In a 2.45 GHz, 1200 W microwave line, a bought isolator sits between two lengths of waveguide. This part ends each of those lengths and bolts it to the isolator.

- Waveguide: aluminium tube, 90.42 × 47.24 mm outside, wall 2.03 mm. The part is joined to it permanently, and the tube's end must lie level with the mating face.
- Isolator flange: 138.2 × 95.3 mm and 10 mm thick, with ten M6 threads right through it. From the guide's centre, four are at ±59.7 mm across the width and ±17.05 mm in height; six are at 0 and ±34.1 mm across and ±38.1 mm in height.
- The faces must touch all round: leakage under 50 W/m² at 50 mm.
- During assembly, before the far end is hung up, about 5.5 kg hangs some 150 mm out: 8 N·m.
- 60 a year, two in each machine.

Outline and hole pattern follow the isolator: 138.2 × 95.3 mm with ten 6.6 mm holes. What remains to decide is the thickness, the joint to the tube and how to get a flat face.

The blank is laser-cut from 12 mm aluminium 6061, which can be welded to the tube. Its opening is 0.1 mm larger than the tube each way, so the tube slides through to the front and is welded in place. A laser doesn't hold 0.1 mm in 12 mm plate, and the tube's own size varies about as much. So the laser leaves the opening 1 mm small each way, and it is then wire-cut to the measured tube plus 0.1 mm. Welding warps the plate, so the face is milled down to 10 mm and the holes are drilled afterwards. That also brings the tube's end level with the face.

With 10 mm of flange, a 20 mm screw uses the full 10 mm of thread in the isolator. At the back, a 10 mm screw head stays 9.5 mm from the tube and leaves room for the weld bead. The load is small: 8 N·m over the 76.2 mm between the upper and lower screws is 105 N.

The part in CadQuery (millimetres):

```python
"""Guide flange."""

import cadquery as cq

SIDES = (-1, 1)
CLEAR = {3: 3.4, 4: 4.5, 5: 5.5, 6: 6.6, 8: 9}
GUIDE_A, GUIDE_B, GUIDE_WALL = 86.36, 43.18, 2.03  # WR340
GUIDE_WIDE, GUIDE_HIGH = GUIDE_A + 2 * GUIDE_WALL, GUIDE_B + 2 * GUIDE_WALL
GUIDE_FLANGE = (138.2, 95.3, 10)  # CPR340
GUIDE_HOLES = [(s * 59.7, t * 17.05) for s in SIDES for t in SIDES] + [(k * 34.1, t * 38.1) for k in (-1, 0, 1) for t in SIDES]

wide, high, thick = GUIDE_FLANGE
result = (
    cq.Workplane("XY")
    .box(wide, high, thick, centered=(True, True, False))
    .edges("|Z")
    .fillet(6)
    .faces(">Z")
    .workplane(origin=(0, 0, 0))
    .rect(GUIDE_WIDE + 0.1, GUIDE_HIGH + 0.1)
    .cutThruAll()
    .faces(">Z")
    .workplane(origin=(0, 0, 0))
    .pushPoints(GUIDE_HOLES)
    .hole(CLEAR[6])
)
```
